On a pressure washer's handle, a plastic hook for the power cord stands out sideways from a round tube. This part joins the two. Datum: tube axis; z outwards, y up along the tube, in mm.

- Tube: 28 in diameter, with a flush M6 nut in its side.
- Hook: flat underside, 36 in diameter, with a round recess, 31 in diameter and 5.5 deep. A slot in the underside, 6.3 wide and 4 deep, runs from the recess out through the rim, straight above the hook's axis.
- One M6 x 30 screw holds hook and saddle. Its washer sits 9 outside the hook's underside.
- The cord weighs 1.1 kg and hangs between z = 27 and 90. The hook must neither turn nor rock.
- Sun and rain; 100,000 needed a year.

The saddle turns a round tube into a flat, keyed seat. It is moulded in black, UV-stabilised PP, which stands water well and is cheap; plain PP would turn brittle in the sun.

One side is hollowed to the tube's 14 mm radius, so it can't rock round the tube. The other is a 39 mm seat, 19 mm from the tube's axis. At that distance the 30 mm screw reaches through the nut.

A ring 5 mm high enters the hook's recess with about 0.2 mm of play and takes the sideways load. A 6 mm wide key beside it fits the slot and stops the hook from turning.

The screw's force needs a direct path, or the thin seat would bow. A 13 mm post in the middle rises 5.5 mm to the recess's floor, on a solid core that stands on the tube. Round that core the saddle is hollowed from the tube's side, so that it has no thick lump to sink.

The model, in CadQuery:

```python
"""Hook saddle. Sits on the side of the tube, whose axis is y."""

from math import radians, tan
import cadquery as cq

TUBE_D = 28
TUBE_R = TUBE_D / 2
SADDLE_T = 19


def turned(*profile):
    """A solid of revolution about z, from (radius, z) corners."""
    return cq.Workplane("XZ").polyline(profile).close().revolve(360, (0, 0, 0), (0, 1, 0))


def post(d, z0, z1, lean=0):
    """A round boss or hole of diameter d at z0, which narrows by its draft toward z1."""
    return turned((0, z0), (d / 2, z0), (d / 2 - abs(z1 - z0) * tan(radians(lean)), z1), (0, z1))


key = cq.Workplane("XY", origin=(0, 16.6, SADDLE_T - 1)).rect(6, 4.4).extrude(4.6, taper=1)
tube = cq.Workplane("XZ").circle(TUBE_R).extrude(30, both=True)

saddle = (
    turned((0, 6), (20, 6), (19.6, SADDLE_T), (15.3, SADDLE_T), (15.2, SADDLE_T + 5), (12.8, SADDLE_T + 5), (12.7, SADDLE_T - 1.5), (0, SADDLE_T - 1.5))
    .union(post(13, SADDLE_T - 2, SADDLE_T + 5.5, lean=1))  # carries the screw's clamping force
    .union(key)  # keys the hook
    .cut(turned((9, 5), (17.4, 5), (17.2, SADDLE_T - 3), (9.2, SADDLE_T - 3)))
    .cut(post(6.6, 12, 30, lean=-0.6))
    .cut(tube)
)

result = saddle
```
